This plate is the floor of a gantry truck, a welded box 200 wide and 780 long. Left and right trucks mirror each other; 48 plates a year.

Datum: inner front corner of the underside, x outward, y back. Two guide blocks carry about 3,000 N; each has four M6 threads on 35 by 35, around (60, 70) and (60, 710). A sprung drive plate hangs underneath on two pins with 11 mm seats, at (108, 75) and (108, 225). The drive's axis is at (128, 150). Its 86 mm square flange stands up through the sole, moves outward by 5, and must lift out upward. A 20 by 30 post on that plate rises at (98, 265), and must be stopped after swinging outward by 14. Its spring anchor takes two M6 screws at (48, 252) and (48, 278).

Also fit M12 x 1 switches at (27, 30) and (27, 750), and an M8 earth screw at (160, 590). Water must not collect between the box's two bulkheads, at y = 292 and 540.

Blocks and drive plate both need one flat face, and welding the box will bend it. So the sole is 12 mm S235, laser cut, and faced underneath only after welding. That face stays unpainted. Twelve millimetres also gives the anchor's M6 threads two diameters.

Every hole goes straight through, so one blank, turned over, serves left and right.

The drive's window is 102 square, set 4 outward of the axis. That leaves 4 beside the flange on the inside and 12 on the outside, where it moves. Motor, reducer and pinion come up through it together.

The post's window is 38 by 42. It leaves 14.5 outward of the post, and its edge is the stop for the swing, so no extra piece is needed.

Four 6.6 holes around (100, 420) drain the space between the bulkheads, and also hold the truck down for facing. The outer corners have a radius of 8, and the outline's edges are broken by 0.3.

The part in build123d (millimetres):

```python
"""Truck sole."""

from build123d import *

RAIL_X, RACK_X = 1760, 1808  # the rail's middle and the rack's pitch line
BLOCK_HOLES = {25: (35, 35, 8), 20: (32, 36, 6), 15: (26, 26, 5)}  # across, along, depth
MODULE = 2
TEETH = 20
PITCH_R = MODULE * TEETH / 2
PLATE_T = 12
REDUCER_WINDOW, POST_WINDOW = (102, 102, 4), (38, 42, 5.5)  # in the sole: size, and how far the middle lies outward of the drive's axis or the post
PIVOT, GUIDE_PIN = (-PITCH_R, 75), (-PITCH_R, -75)
PIN_SEAT = 11
TAIL_Y = -115
POST_X = -30
ANCHOR_X = -80
ANCHOR_SCREWS = 26
TRUCK_W = 200
TRUCK_L = 780
TRUCK_X = 1700
SHELL_T = 4
TRUCK_RAIL, TRUCK_BLOCKS = RAIL_X - TRUCK_X, (70, TRUCK_L - 70)
TRUCK_DRIVE = (RACK_X + PITCH_R - TRUCK_X, 150)
TRUCK_SWITCHES, TRUCK_EARTH = [(27, 30), (27, TRUCK_L - 30)], (160, 590)
SOLE_DRAIN, SOLE_DRAIN_AT = (120, 120), (TRUCK_W / 2, 420)  # drain holes, by which the sole is also held for facing
CLEAR = {3: 3.4, 4: 4.5, 5: 5.5, 6: 6.6, 8: 9, 10: 11, 12: 13.5}
EDGE = 0.3  # cut edges of large sheets and tubes that a hand meets are broken by so much
SIDES = (1, -1)
MIDDLE = [(0, 0)]


def grid(dx, dy, about=(0, 0)):
    """The corners of a rectangle; two points if one side is 0."""
    return sorted({(about[0] + i * dx / 2, about[1] + j * dy / 2) for i in SIDES for j in SIDES})


def slab(w, l, h, spots=MIDDLE, on=Plane.XY, r=0, mode=Mode.ADD):
    with BuildSketch(on) as outline:
        with Locations(*spots):
            RectangleRounded(w, l, r) if r else Rectangle(w, l)
    extrude(outline.sketch, amount=h, dir=on.z_dir, mode=mode)


def window(w, l, depth, spots=MIDDLE, on=Plane.XY, r=0):
    slab(w, l, depth, spots, on, r, Mode.SUBTRACT)


def boss(d, h, spots=MIDDLE, on=Plane.XY, mode=Mode.ADD):
    with BuildSketch(on) as outline:
        with Locations(*spots):
            Circle(d / 2)
    extrude(outline.sketch, amount=h, dir=on.z_dir, mode=mode)


def holes(d, depth, spots=MIDDLE, on=Plane.XY):
    """Holes from a plane, along its normal or, with a negative depth, against it."""
    boss(d, depth, spots, on, Mode.SUBTRACT)


def prism(corners, h, on=Plane.XY, r=0, mode=Mode.ADD):
    """A polygon drawn out to h; r is one radius for all corners, or one for each."""
    with BuildSketch(on) as outline:
        Polygon(*corners, align=None)
        for corner, radius in zip(corners, r if isinstance(r, list) else [r] * len(corners)):
            if radius:
                fillet(outline.vertices().sort_by_distance((*corner, 0))[0], radius)
    extrude(outline.sketch, amount=h, dir=on.z_dir, mode=mode)


def break_edges(sheet, t, edge):
    """Chamfers both sides of a sheet's outline and openings. With no edge, it stays as the laser leaves it."""
    rim = [e for face in sheet.faces() if face.area < t * face.outer_wire().length / 2 for e in face.edges()]
    if edge:
        chamfer([e for e in rim if rim.count(e) == 1], edge)


def drive_seat(on, hand):
    """Windows and holes that a truck's sole has for a drive unit."""
    window(*REDUCER_WINDOW[:2], PLATE_T, [(REDUCER_WINDOW[2], 0)], on, 12)  # motor, reducer and pinion lift out through it as one
    holes(PIN_SEAT, PLATE_T, [PIVOT, GUIDE_PIN], on)
    window(*POST_WINDOW[:2], PLATE_T, [(POST_X + POST_WINDOW[2], hand * TAIL_Y)], on, 5)  # its edge stops the post when the pinion is pulled back
    holes(6, PLATE_T, grid(0, ANCHOR_SCREWS, (ANCHOR_X, hand * TAIL_Y)), on)


X_BLOCK_SCREWS = [p for y in TRUCK_BLOCKS for p in grid(*BLOCK_HOLES[25][:2], (TRUCK_RAIL, y))]
SOLE_DRAINS = grid(*SOLE_DRAIN, SOLE_DRAIN_AT)
edge = EDGE

with BuildPart() as p:
    prism([(0, 0), (TRUCK_W, 0), (TRUCK_W, TRUCK_L), (0, TRUCK_L)], PLATE_T, r=[0, 2 * SHELL_T, 2 * SHELL_T, 0])
    break_edges(p, PLATE_T, edge)
    holes(CLEAR[6], PLATE_T, X_BLOCK_SCREWS + SOLE_DRAINS)
    holes(12, PLATE_T, TRUCK_SWITCHES)  # M12 x 1
    holes(8, PLATE_T, [TRUCK_EARTH])
    drive_seat(Plane((*TRUCK_DRIVE, 0)), -1)

result = p.part
```
